In a crystal puller's lift this block, 20 a year, joins a ball nut to four guide blocks and to a flat saddle outside the slide's dust cover. Counted from the screw's axis, the guide blocks' faces lie 14 mm behind, 32 mm wide, centred 28 mm to each side and 64 mm apart along the stroke; the slide's floor is 30 mm behind, and its walls, 90 mm apart, end 6 mm in front; the fixed cover is 97 mm wide, with its edges 14.5 mm and its inner face 23.8 mm in front, and the saddle, 114 mm wide, bears 26 mm in front. The nut's body is 28 mm across and 30 long under a flange; 10 kg hangs 280 mm in front of the screw, and at both ends of the stroke stops on the floor, 8 mm high and 20 wide, take up to 5.5 kN. Two M3 screws hold the limit sensors' flag on the block's right side, 18 mm in front of the axis and 59 and 75 mm above the block's lower end.

The block has to get from inside the cover to the saddle outside it. Between the cover's edge and the slide's wall there is a gap of 8.5 mm on each side. A wing 6 mm thick passes through it, 1.5 mm from the cover and 1 mm from the wall, and ends in an ear that carries the saddle.

At the back a rib 22 mm wide runs between the guide blocks, with 1 mm to each. It ends 3 mm above the floor, so it meets 5 mm of each stop's height: 5500 / (20 x 5) = 55 MPa. The hanging load puts 98 x 280 / 64 = 430 N on each pair of guide blocks.

The section is the same over all 134 mm, so it is milled from a solid aluminium block; a casting would need a tool for 20 parts a year. The nut sits in a bore of 28 mm H7, 31 mm deep. The guide blocks' screws go in from the front, before the dust cover and the saddle are fitted. Two 4 mm dowel holes are reamed together with the saddle.

CAD program (build123d, mm):

```python
"""Slider. Rides on the four blocks and holds the ball nut; its wings reach round the cover to the saddle."""

import math
from build123d import *

SLIDE_W = 102
SLIDE_WALL = 6
SLIDE_FLOOR_Y = 30
SLIDE_EDGE_Y = -6
DOWEL_DEEP = 10
END_DOWEL_D = 4
HOOD_W = 96
RAIL_X = 28
BLOCK_H = 16
BLOCK_HOLES = (20, 25)
SLIDER_Z, SLIDER_L, SADDLE_W, SADDLE_T, SADDLE_Y = 1548, 134, 114, 12, -26
BLOCK_ZS, BLOCK_SEAT_Y = (22, 86), -8
SLIDER_FRONT, SLIDER_CHANNEL = (30, -22), (HOOD_W / 2 + 1, -13)  # half width and y of the steps toward the cover
SLIDER_WING, SLIDER_SEAT = (SLIDE_W / 2 - SLIDE_WALL - 1, SLIDE_EDGE_Y - 1), (11, SLIDE_FLOOR_Y - BLOCK_H)  # and toward the rails
SADDLE_TAP = 10
NUT_TAP = 12
SADDLE_FACE = SADDLE_Y - SADDLE_T
SADDLE_SCREWS = [(x, SADDLE_FACE, z) for x in (-53, 53) for z in (10, 32, 104)]
SADDLE_DOWELS = [(x, SADDLE_FACE, 68) for x in (-53, 53)]
BALL_D = 16
NUT_D = 28
NUT_L = 40
NUT_FLANGE = 10
NUT_PCD = 38
NUT_ANGLES = (0, 180, 225, 315)
SCREW_HOLE = BALL_D + 2
NUT_SEAT = NUT_L - NUT_FLANGE + 1
FLAG_Z = 1615
FLAG_SCREWS = [(-18, -8), (-18, 8)]
X, Y, Z = Vector(1, 0, 0), Vector(0, 1, 0), Vector(0, 0, 1)
CUT = Mode.SUBTRACT
PITCH = {3: 0.5, 4: 0.7, 5: 0.8, 6: 1, 8: 1.25, 16: 2}
CLEAR = {3: 3.4, 4: 4.5, 5: 5.5, 6: 6.6, 8: 9}
SINK = {3: (6.5, 3.5), 4: (8, 4.5), 5: (10, 6), 6: (11, 7), 8: (15, 9)}  # counterbores for ISO 4762: diameter, depth
LEAD_IN = 0.5


def sin(degrees):
    return math.sin(math.radians(degrees))


def cos(degrees):
    return math.cos(math.radians(degrees))


def ring_of(d, angles, z=0):
    return [(d / 2 * cos(a), d / 2 * sin(a), z) for a in angles]


def corners(w, h, z=0):
    return [(x * w / 2, y * h / 2, z) for x in (-1, 1) for y in (-1, 1)]


def shifted(points, x=0, y=0, z=0):
    return [Vector(p) + Vector(x, y, z) for p in points]


def drill(points, d, depth, way=-Z):
    add([Solid.make_cylinder(d / 2, depth, Plane(origin=Vector(p), z_dir=way)) for p in points], mode=CUT)


def tap(points, m, depth, way=-Z):
    """Blind threads; the core hole goes three pitches deeper."""
    drill(points, m - PITCH[m], depth + 3 * PITCH[m], way)
    drill(points, m, depth, way)


def fitting_bore(point, d, depth, way=-Z):
    """A reamed or bored seat with its lead-in."""
    drill([point], d, depth, way)
    add(Solid.make_cone(d / 2 + LEAD_IN, d / 2, LEAD_IN, Plane(origin=Vector(point), z_dir=way)), mode=CUT)


def outline(*points):
    """A face through points (u, v) or (u, v, corner radius); a negative radius is a chamfer."""
    with BuildSketch(mode=Mode.PRIVATE) as sketch:
        flat = [tuple(p[:2]) for p in points]
        area = sum(a[0] * b[1] - a[1] * b[0] for a, b in zip(flat, flat[1:] + flat[:1]))
        Polygon(*(flat if area > 0 else flat[::-1]), align=None)
        for u, v, radius in (p for p in points if len(p) == 3):
            (fillet if radius > 0 else chamfer)(sketch.vertices().sort_by_distance((u, v, 0))[0], abs(radius))
    return sketch.face()


def both_sides(*points):
    """A face that is symmetric about the v axis, from its right half."""
    return outline(*points, *[(-p[0], *p[1:]) for p in reversed(points)])


BLOCK_SCREWS = [(x + v, BLOCK_SEAT_Y, z + u) for x in (-RAIL_X, RAIL_X) for z in BLOCK_ZS for u, v, _ in corners(*BLOCK_HOLES)]
FLAG_TAPS = [(SADDLE_W / 2, y, FLAG_Z - SLIDER_Z + z) for y, z in FLAG_SCREWS]

with BuildPart() as slider:
    (nose, _), (ear, channel), (side, wing), (rib, seat) = SLIDER_FRONT, SLIDER_CHANNEL, SLIDER_WING, SLIDER_SEAT
    extrude(both_sides(SLIDER_FRONT, (nose, channel), SLIDER_CHANNEL, (ear, SADDLE_Y), (SADDLE_W / 2, SADDLE_Y), (SADDLE_W / 2, wing),
                       SLIDER_WING, (side, seat), SLIDER_SEAT, (rib, SLIDE_FLOOR_Y - 3)), SLIDER_L)
    Hole(SCREW_HOLE / 2)
    fitting_bore((0, 0, SLIDER_L), NUT_D, NUT_SEAT)  # H7
    tap(ring_of(NUT_PCD, NUT_ANGLES, SLIDER_L), 5, NUT_TAP)
    drill(BLOCK_SCREWS, CLEAR[3], SLIDE_FLOOR_Y, Y)
    drill(BLOCK_SCREWS, SINK[3][0], 20, -Y)
    tap(shifted(SADDLE_SCREWS, y=SADDLE_T), 4, SADDLE_TAP, Y)
    drill(shifted(SADDLE_DOWELS, y=SADDLE_T), END_DOWEL_D, DOWEL_DEEP, Y)
    drill(FLAG_TAPS, 3, SADDLE_W / 2 - ear, -X)  # M3

result = slider.part
```
